Water at 3.5 bar enters a tank through a nozzle with a 2.5 mm tip, pointing down. We want a float that shuts it with at least 1.5 times the force needed.

Datum: tank axis, lid underside z = 0. The nozzle's tip is at x = 50, z = -8. The float turns on a 2 mm pin at x = 58, z = -12, between ears 10.8 mm apart. A post on the lid, 66.5 to 71.5 mm out, hangs down to z = -6.1 and must stop the drop at 12°.

The silicone washer has a 7.4 × 2 mm head and a 3.2 mm neck that grips 2.8 mm of material; its face belongs 0.3 mm above the tip's level when free. A separate 1.5 mm cap, with a spigot 1.5 mm in from its edge, will be welded on to suit your rim. The tank's bore is 180 mm, and obstacles below reach up to z = -48 at the axis and -66 elsewhere. Drinking water; 20,000 a year.

The nozzle pushes with 4.9 mm² × 0.35 N/mm² = 1.7 N, so I need 2.6 N at the washer. A cup 76 mm across and 22 mm deep displaces about 1.0 N and weighs some 0.2 N with its cap. Set 78 mm from the pin, with the washer at 8 mm, it gives about 7.5 N.

Polypropylene suits drinking water and welds well. The cup has 1.5 mm walls and a flat rim for the hot plate weld to the cap. The cup and arm are moulded in one piece.

The arm is 10.2 × 4 mm. A pocket 1.2 mm deep seats the washer and leaves the 2.8 mm its neck wants; the tail is pulled through a 3.2 mm hole. Round the pin the arm is deepened to 6.3 mm, with a 2.2 mm hole to turn freely. It runs 12 mm past the pin, and that heel meets the lid's post when the tank is empty.

The model, in CadQuery:

```python
"""Float."""

import cadquery as cq

DOWN = (0, 0, -1)
DRAFT = 0.6
PIN_D = 2
NOZZLE_X = 50
NOZZLE_Z = -8
HINGE_X = 58
HINGE_Z = -12
FLOAT_X = -20
FLOAT_D = 76
FLOAT_H = 22
ARM_Z, ARM_T, WASHER_D, WASHER_T, WASHER_NECK = NOZZLE_Z - 0.5, 4, 7.4, 2, 3.2
WASHER_Z = NOZZLE_Z + 0.3 - WASHER_T


def down(x, z):
    """A workplane facing down."""
    return cq.Workplane(cq.Plane(origin=(x, 0, z), xDir=(1, 0, 0), normal=DOWN))


def boss(x, d, length):
    """A drafted round, from its large end."""
    return down(x, ARM_Z).circle(d / 2).extrude(length, taper=DRAFT)


def block(x, w, h, length):
    return down(x, ARM_Z).rect(w, h).extrude(length, taper=DRAFT)


start, end = FLOAT_X + FLOAT_D / 2 - 1.2, HINGE_X + 12

washer = cq.Workplane("XY", origin=(NOZZLE_X, 0, WASHER_Z)).circle((WASHER_D + 0.1) / 2).extrude(WASHER_T)
neck = down(NOZZLE_X, WASHER_Z).circle(WASHER_NECK / 2).extrude(ARM_T)
pin = cq.Workplane("XZ", origin=(HINGE_X, 0, HINGE_Z)).circle((PIN_D + 0.2) / 2).extrude(10, both=True)

body = (
    boss(FLOAT_X, FLOAT_D, FLOAT_H)
    .union(block((start + end) / 2, end - start, 10.2, ARM_T))
    .union(block(HINGE_X, 5.6, 10.2, ARM_Z - HINGE_Z + 2.8))
    .cut(boss(FLOAT_X, FLOAT_D - 3, FLOAT_H - 1.5))
    .cut(washer)
    .cut(neck)
    .cut(pin)
)

result = body
```
